A quadcopter's arm is a square tube, 20 mm outside and 16 mm inside, and two M3 bolts cross it from side to side, 12.3 and 90.3 mm from its open outer end, to clamp the motor's bracket on; this part sits inside and keeps the bolts from crushing the 2 mm walls. Two motor screws also enter the tube at right angles to the bolts, on its centre line 36.3 and 66.3 mm from the end, with heads 7 mm across that need a free way through the tube. Rotor thrust adds about 24 N at each bolt, the part stays in the tube for good and must find its own depth, and 12,000 are needed a year.

Only the two bolts need support, so I put an open box 15 mm long under each and leave the middle of the tube free. The boxes are 15.7 mm wide and high, which leaves 0.15 mm a side for glue in the 16 mm tube. Each has 1.8 mm walls, and a cross wall that carries a boss with a 3.6 mm hole.

A strip 1.8 mm thick joins the boxes, so both are placed at once. It lies against one side wall of the tube, 2.5 mm clear of the motor screws' heads. The cap is 19 mm wide, overlaps the tube's end walls by 1.5 mm a side and sets the depth.

At 12,000 a year it is moulded in glass-filled nylon. The mould opens along the bolts, so it forms holes and boxes without slides, with 0.6 degrees of draft.

The part in build123d (millimetres):

```python
"""Tip insert."""

import math
from build123d import *

MOTOR_U = 600 / 2
DRAFT = 0.6
TUBE_L = 294.3
ROOT_U = 57
INSERT_W, INSERT_L, INSERT_H, INSERT_WALL, INSERT_HOLE, INSERT_CAP = 15.7, 15, 15.7, 1.8, 3.6, 19
CROSS_BOLT_S = 39
BOTH = (1, -1)


def mirrored(points, sx=1, sy=1):
    return [(sx * p[0], sy * p[1], *p[2:]) for p in points]


def both_sides(half):
    """The closed outline of which half lies at +y."""
    return half + mirrored(half, sy=-1)[::-1]


def rounded(points, radius=0):
    """The face of a polygon; a corner (x, y, r) has a radius of its own."""
    corners, anticlockwise = [], sum(a[0] * b[1] - a[1] * b[0] for a, b in zip(points, points[1:] + points[:1])) > 0
    points = points if anticlockwise else points[::-1]
    for before, at, after in zip(points[-1:] + points, points, points[1:] + points[:1]):
        p, r = Vector(at[:2]), at[2] if len(at) > 2 else radius
        a, b = (Vector(before[:2]) - p).normalized(), (Vector(after[:2]) - p).normalized()
        half = math.radians(a.get_angle(b)) / 2
        leg = r / math.tan(half)
        corners.append([p + a * leg, p + (a + b).normalized() * (r / math.sin(half) - r), p + b * leg] if leg > 1e-6 else [p])
    edges = []
    for this, following in zip(corners, corners[1:] + corners[:1]):
        if len(this) == 3:
            edges.append(Edge.make_three_point_arc(*this))
        if (following[0] - this[-1]).length > 1e-6:
            edges.append(Edge.make_line(this[-1], following[0]))
    face = Face(Wire(edges))
    return face if face.normal_at().Z > 0 else -face


def oblong(x, y, length, width):
    return [(x + a * length / 2, y + b * width / 2) for a, b in ((-1, -1), (1, -1), (1, 1), (-1, 1))]


def inside_corners(part, z, wall_h):
    """The edges along which a floor at this height meets a wall taller than wall_h."""
    floors = [f for f in part.faces().filter_by(Plane.XY) if abs(f.center().Z - z) < 1e-6]
    walls = [e for f in part.faces() if f.bounding_box().size.Z > wall_h for e in f.edges()]
    return [e for f in floors for e in f.edges() if e in walls]


TIP_U = ROOT_U + TUBE_L
bolts = [TIP_U - MOTOR_U - s * CROSS_BOLT_S for s in BOTH]

x, y, cove = INSERT_L / 2 - INSERT_WALL, INSERT_W / 2 - INSERT_WALL, INSERT_WALL / 2
places, ends = [(at, 0) for at in bolts], (bolts[0] + x + cove, bolts[1] - x - cove)
with BuildSketch() as box:
    RectangleRounded(INSERT_L, INSERT_W, cove + INSERT_WALL)
    Rectangle(2 * x, 2 * y, mode=Mode.SUBTRACT)
    Rectangle(INSERT_WALL, 2 * y)
    Circle(INSERT_HOLE / 2 + INSERT_WALL)
    fillet([v for v in vertices() if abs(v.X) <= x + 0.01 and 1 < abs(v.Y) <= y + 0.01], cove)
with BuildPart() as insert:
    with BuildSketch():
        add(rounded(oblong(-cove, 0, INSERT_WALL, INSERT_CAP), 0.5))
        Rectangle(bolts[0] - x, INSERT_WALL, align=(Align.MIN, Align.CENTER))
        with Locations(*places):
            add(box.sketch)
            Circle(INSERT_HOLE / 2, mode=Mode.SUBTRACT)
        fillet([v for v in vertices() if v.X < bolts[0] - x - 1 and abs(v.Y) < INSERT_WALL], cove)
    extrude(amount=INSERT_H, taper=DRAFT)
    with BuildSketch():  # the strip that ties the boxes together, along one wall of the tube
        add(rounded(both_sides([(end, y - 2 * cove) for end in ends])))
    extrude(amount=INSERT_WALL)
    fillet(inside_corners(insert.part, INSERT_WALL, 2 * INSERT_WALL), cove)

result = insert.part
```
